- Hangs a drilling head on the side of a router's carriage, and carries its slide rail and its air cylinder's guide.
- Datum: y 118 is the seating plane, outward positive; x rearward and z up from the carriage's own corner.
- Seat: a strip from x -16 to -1, z -186 to 114, with a 4 mm sheet over a 16 mm plate's edge. M6 threads in that edge at x -8, z -158, -100, -40, 42 and 96.
- Rail on the outer side: 15 wide, 300 long, centred on x -42, z -40, five M4 screws at 60 pitch.
- Guide on the same side: 60 wide at x -94, z 24 to 114, M6 threads facing the bracket at x -116 and -72, z 40 and 98.
- A hose arm stands on top, held by an M6 screw at x -40, y 128.
- The cylinder pushes with 290 N along z at y 203.
- Work passes below z -196.
- One per machine, 150 a year.

Rail and guide must be parallel, so they share one milled face of a single 20 mm plate. The shape is an L. The head, 130 x 90, backs the guide, and a leg 66 wide runs down to z -190 behind the rail, 6 mm above the passing work. The inner corner has a 12 mm radius.

Strength doesn't set the thickness. The cylinder's push, 85 mm out from the seat, twists the head with 290 x 85 / (0.29 x 90 x 20²) = 2.4 MPa. The screws set it: those into the carriage have their heads sunk 7 mm, with 13 left under them. The guide's four screws are sunk the same way from behind. The hose arm's thread also needs width in the top edge.

It is milled from 6061 in two set-ups, one for each face, because there are counterbores on both. The thread in the top edge follows in a jig.

The part in CadQuery (millimetres):

```python
"""Drill bracket."""

import cadquery as cq

BOTH = (-1, 1)
PITCH = {3: 0.5, 4: 0.7, 5: 0.8, 6: 1, 8: 1.25, 10: 1.5, 20: 2.5}
CLEARANCE = {3: 3.4, 4: 4.5, 5: 5.5, 6: 6.6, 8: 9, 10: 11}
COUNTERBORE = {4: 7.5, 5: 9.5, 6: 11, 8: 14}


def spaced(count, pitch, middle=0):
    return [middle + (k - (count - 1) / 2) * pitch for k in range(count)]


RAIL_THREAD = 4
RAIL_PITCH = 60
DRILL_RAIL_L = 300
PLATE_W = 228
PLATE_T = 16
SIDE_T = 4
SIDE_Y = PLATE_W / 2 + SIDE_T
DRILL_X = -94
DRILL_Z = (24, 114)
DRILL_BRACKET_T = 20
GUIDE = (60, 95)
GUIDE_Y = SIDE_Y + DRILL_BRACKET_T
DRILL_BRACKET_BACK = 6
DRILL_RAIL_X = -42
DRILL_RAIL_Z = -40
BOLT_D = 6
DRILL_BRACKET_SEAT_Y = PLATE_W / 2 + 17
DRILL_BRACKET_BOLTS = [(z, -PLATE_T / 2) for z in (-158, -100, -40, 42, 96)]
GUIDE_GRIP = 13
GUIDE_BOLTS = [(DRILL_X + s * 22, z) for s in BOTH for z in (40, 98)]
DRILL_RAIL_BOLTS = [(z, DRILL_RAIL_X) for z in spaced(round(DRILL_RAIL_L / RAIL_PITCH), RAIL_PITCH, DRILL_RAIL_Z)]
ARM_BOLT_L = 70
ARM_GRIP = 55
ARM_BOLTS = [(-32 - 8, SIDE_Y + DRILL_BRACKET_T / 2)]

front, neck, low = DRILL_X - GUIDE[0] / 2, DRILL_RAIL_X - 18, DRILL_RAIL_Z - DRILL_RAIL_L / 2
outer_face = cq.Workplane("ZX", origin=(0, GUIDE_Y, 0))
inner_face = cq.Workplane("XZ", origin=(0, SIDE_Y, 0))
top_face = cq.Workplane("XY", origin=(0, 0, DRILL_Z[1]))
thread_depth = ARM_BOLT_L + 2 * PITCH[BOLT_D] - ARM_GRIP

bracket = (
    cq.Workplane("XZ", origin=(0, GUIDE_Y, 0))
    .polyline([
        (front, DRILL_Z[0]),
        (neck, DRILL_Z[0]),
        (neck, low),
        (DRILL_BRACKET_BACK, low),
        (DRILL_BRACKET_BACK, DRILL_Z[1]),
        (front, DRILL_Z[1]),
    ])
    .close()
    .extrude(DRILL_BRACKET_T)
    .edges(cq.selectors.NearestToPointSelector((neck, SIDE_Y + DRILL_BRACKET_T / 2, DRILL_Z[0])))
    .fillet(12)
)

# Clearance holes, counterbored for the heads
bracket = (
    bracket.copyWorkplane(outer_face)
    .pushPoints(DRILL_BRACKET_BOLTS)
    .cboreHole(CLEARANCE[BOLT_D], COUNTERBORE[BOLT_D], GUIDE_Y - DRILL_BRACKET_SEAT_Y)
    .copyWorkplane(inner_face)
    .pushPoints(GUIDE_BOLTS)
    .cboreHole(CLEARANCE[BOLT_D], COUNTERBORE[BOLT_D], DRILL_BRACKET_T - GUIDE_GRIP)
)

# Tapped holes: through for the rail, blind for the arm, with the tap drill's room under the thread
bracket = (
    bracket.copyWorkplane(outer_face)
    .pushPoints(DRILL_RAIL_BOLTS)
    .hole(RAIL_THREAD)
    .copyWorkplane(top_face)
    .pushPoints(ARM_BOLTS)
    .cboreHole(BOLT_D - PITCH[BOLT_D], BOLT_D, thread_depth, thread_depth + 2 * PITCH[BOLT_D])
)

result = bracket
```
